Drive passes along a crawler's flank from axle to axle, and this part hands it from one axle gear to the next.

- Both neighbours: 35 teeth, module 1.5, 20°, with their axes 52.5 mm to either side in one line. Their teeth lie between 44.5 and 53.5 mm from the crawler's middle plane.
- It turns on a 10 × 26 × 8 ball bearing whose inner end stands at 45.5 on a fixed pin.
- Housing walls at 44 and 54; radius free to 28.5 mm.
- Worst torque passed on: 16 N m, in both directions, at 26 rpm.
- Greased, sealed case.
- The bearing goes into this part before both slide on to the pin from the outer side.
- 480 a year.

The neighbours' module of 1.5 and the fixed centres call for 2 × 52.5 / 1.5 − 35 = 35 teeth. The axles turn equally fast because their own gears are alike, whatever the idler's count. The full 9 mm of the neighbours' width is used. At 16 N m a tooth carries 16 / 0.02625 = 610 N, or about 610 / (9 × 1.5 × 0.37) = 120 MPa. Each tooth of an idler bends both ways in every turn, so I choose 42CrMo4, turned and then hobbed.

The two tooth forces add up on the bearing to about 1.2 kN, so it must not creep in its seat. The seat is bored 0.012 mm under 26 mm for a press fit. It is 8 mm deep from the outer face, and the last 1 mm narrows to 22 mm as a stop for the outer ring. A small lead-in starts the bearing straight.

More than 11 mm of steel remains between seat and tooth roots, so there is no separate hub. Teeth are thinned by 0.1 mm for backlash.

CAD program (FreeCAD, mm):

```python
"""Idler gear."""

import math
import FreeCAD as App
import Part
from FreeCAD import Vector

LEAD = 0.4  # lead-in of seats and shaft ends
SEAT_FIT = 0.012
MODULE, TEETH, BACKLASH = 1.5, 35, 0.1
IDLER_BEARING = (10, 26, 8)
GEAR_X = 44
CASE_X = 54


def seat_of(bearing):
    return round(bearing[1] - SEAT_FIT, 3)


def polar(radius, angle):
    return Vector(radius * math.cos(angle), radius * math.sin(angle), 0)


def half_tooth(module, teeth, backlash, radius):
    """Half the angle that a 20 degree involute tooth fills at a radius."""
    involute = lambda a: math.tan(a) - a
    pressure = math.radians(20)
    base = module * teeth / 2 * math.cos(pressure)
    return (math.pi * module / 2 - backlash) / (module * teeth) + involute(pressure) - involute(math.acos(min(base / radius, 1)))


def gear_outline(module, teeth, backlash):
    """Involute gear with a tooth on +x."""
    pitch, step = module * teeth / 2, 2 * math.pi / teeth
    low, middle, tip = [(r, half_tooth(module, teeth, backlash, r)) for r in (pitch - 0.9 * module, pitch, pitch + module)]
    root = (pitch - 1.25 * module, low[1] + 0.25 * module / pitch)
    outline = []
    for k in range(teeth):
        corner = lambda p, side, k=k: polar(p[0], k * step + side * p[1])
        outline += [
            Part.LineSegment(corner(root, -1), corner(low, -1)),
            Part.Arc(corner(low, -1), corner(middle, -1), corner(tip, -1)),
            Part.Arc(corner(tip, -1), corner(tip, 0), corner(tip, 1)),
            Part.Arc(corner(tip, 1), corner(middle, 1), corner(low, 1)),
            Part.LineSegment(corner(low, 1), corner(root, 1)),
            Part.Arc(corner(root, 1), polar(root[0], (k + 0.5) * step), corner(root, -1, k + 1)),
        ]
    return Part.Face(Part.Wire([curve.toShape() for curve in outline]))


GEAR_FACE = (GEAR_X + 0.5, CASE_X - 0.5)

outline = gear_outline(MODULE, TEETH, BACKLASH).translated(Vector(0, 0, GEAR_FACE[0]))
gear = outline.extrude(Vector(0, 0, GEAR_FACE[1] - GEAR_FACE[0]))

seat = seat_of(IDLER_BEARING) / 2
gear = gear.cut(Part.makeCylinder(22 / 2, GEAR_FACE[1] - GEAR_FACE[0] + 2, Vector(0, 0, GEAR_FACE[0] - 1)))
gear = gear.cut(Part.makeCylinder(seat, IDLER_BEARING[2] + 1, Vector(0, 0, GEAR_FACE[1] - IDLER_BEARING[2])))
gear = gear.cut(Part.makeCone(seat, seat + LEAD, LEAD, Vector(0, 0, GEAR_FACE[1] - LEAD)))

result = gear
Part.show(result)
```
